- Upper half of a swivelling drive head: it carries a wheel axle under a floor robot and turns endlessly.
- Datum: swivel axis, z from the floor, axle along x at z 11.
- Robot body above: a bore 8.0 across at z 20.2, narrowing to 7.84 at z 28.8. The bore's foot, 10.9 across at z 20.2 with its mouth chamfered to 8.6, rests on this part with 1.35 N. Well roof at z 23, well radius 21.
- A drive stem passes down the middle, 5.19 across at z 28.8 and 4.99 at z 18.9. Its bevel gear is 13.8 across and reaches up to z 18.6.
- Axle 2 across; wheel hubs start at x ±9.1.
- A cover closes it from below at z 11, with sockets 4.1 across and 1.1 deep at y ±11, and 2.3 tapping screws that reach z 16.5.
- Greased, dusty, slow. 300,000 a year.

This is a small housing with a hollow journal on top, so one ABS moulding, parted at the axle's height, does both jobs. The body is 17.8 mm wide, which leaves 0.2 mm to each wheel hub, and its 1.2 mm side walls leave about 0.8 mm on each side of the bevel gear.

The neck is 7.8 mm across and 8.6 long. It tapers with the bore above it, so the play stays near 0.2 mm over its length. The shoulder at its foot carries 1.35 N on roughly 35 mm², which is trivial for greased ABS.

The stem's bore narrows downward and comes within 0.1 mm of the stem only at its foot, next to the bevel gear, where steadiness counts. Half-round grooves 2.15 mm across take the axle. Two spigots of 3.9 mm centre the cover, and the screw holes run through them to z 18.2.

The model, in CadQuery:

```python
"""Turret."""

from math import radians, tan
import cadquery as cq

THIN = 1.2
DRAFT = 1
PILOT_D = 1.8
RUN_D = 2.15
WHEEL_R = 11
TURRET_R = 14.5
TURRET_HALF = 8.9
TURRET_TOP = 20.2
NECK_D = 7.8
TURRET_SCREW_Y = 11
NECK_TOP = 28.8
STEM_D = 5
AXIS = [(0, 0)]


def post(places, d, z0, z1, draft=DRAFT):
    """Round bosses or holes, d across at z0, narrowing toward z1."""
    height = abs(z1 - z0)
    way = cq.Vector(0, 0, 1 if z1 > z0 else -1)
    cone = cq.Solid.makeCone(d / 2, d / 2 - height * tan(radians(draft)), height, cq.Vector(0, 0, z0), way)
    return cq.Workplane("XY").pushPoints(places).eachpoint(lambda loc: cone.moved(loc))


def lead_in(places, d, z, way, size=0.3):
    """Chamfers the mouth of a hole at z; the hole runs up (way 1) or down (way -1) from there."""
    return post(places, d + 2 * size, z, z + way * (size + 0.1), 45)


TURRET_SCREWS = [(0, TURRET_SCREW_Y), (0, -TURRET_SCREW_Y)]


def turret_outline(grow):
    return (
        cq.Sketch()
        .circle(TURRET_R + grow)
        .rect(2 * (TURRET_HALF + grow), 4 * TURRET_R, mode="i")
        .vertices()
        .fillet(2 + grow)
        .reset()
    )


screw_columns = (
    cq.Workplane(cq.Plane((0, 0, TURRET_TOP), (1, 0, 0), (0, 0, -1)))
    .pushPoints([(x, y * 1.2) for x, y in TURRET_SCREWS])
    .slot2D(9.2, 4.8, 90)
    .extrude(TURRET_TOP - WHEEL_R, taper=0.6)
)
cavity = (
    cq.Workplane("XY", origin=(0, 0, WHEEL_R))
    .placeSketch(turret_outline(-THIN))
    .extrude(TURRET_TOP - 1.3 - WHEEL_R, taper=0.6)
    .cut(screw_columns)
)

# the neck runs greased in the base; the stem bears only at the foot of its bore, next to the bevel gear
neck = (
    cq.Workplane("XZ")
    .polyline([
        (0, TURRET_TOP),
        (NECK_D / 2, TURRET_TOP),
        (NECK_D / 2 - 0.08, NECK_TOP - 0.3),
        (NECK_D / 2 - 0.3, NECK_TOP),
        (0, NECK_TOP),
    ])
    .close()
    .revolve(360, (0, 0), (0, 1))
)

axle_hole = (
    cq.Workplane("YZ", origin=(0, 0, WHEEL_R))
    .circle(RUN_D / 2)
    .extrude(TURRET_R, both=True)
)

turret = (
    cq.Workplane("XY", origin=(0, 0, WHEEL_R))
    .placeSketch(turret_outline(0))
    .extrude(TURRET_TOP - WHEEL_R, taper=DRAFT)
    .cut(cavity)
    .union(neck)
    .cut(post(AXIS, STEM_D + 0.6, NECK_TOP, TURRET_TOP - 2, 1.2))
    .cut(lead_in(AXIS, STEM_D + 0.6, NECK_TOP, -1, 0.2))
    .union(post(TURRET_SCREWS, 3.9, WHEEL_R, WHEEL_R - 1, 3))
    # cored holes for tapping screws, from their chamfered mouth to their end
    .cut(post(TURRET_SCREWS, PILOT_D + 0.04, WHEEL_R - 1, TURRET_TOP - 2, 0.6))
    .cut(lead_in(TURRET_SCREWS, PILOT_D, WHEEL_R - 1, 1))
    .cut(axle_hole)
)

result = turret
```
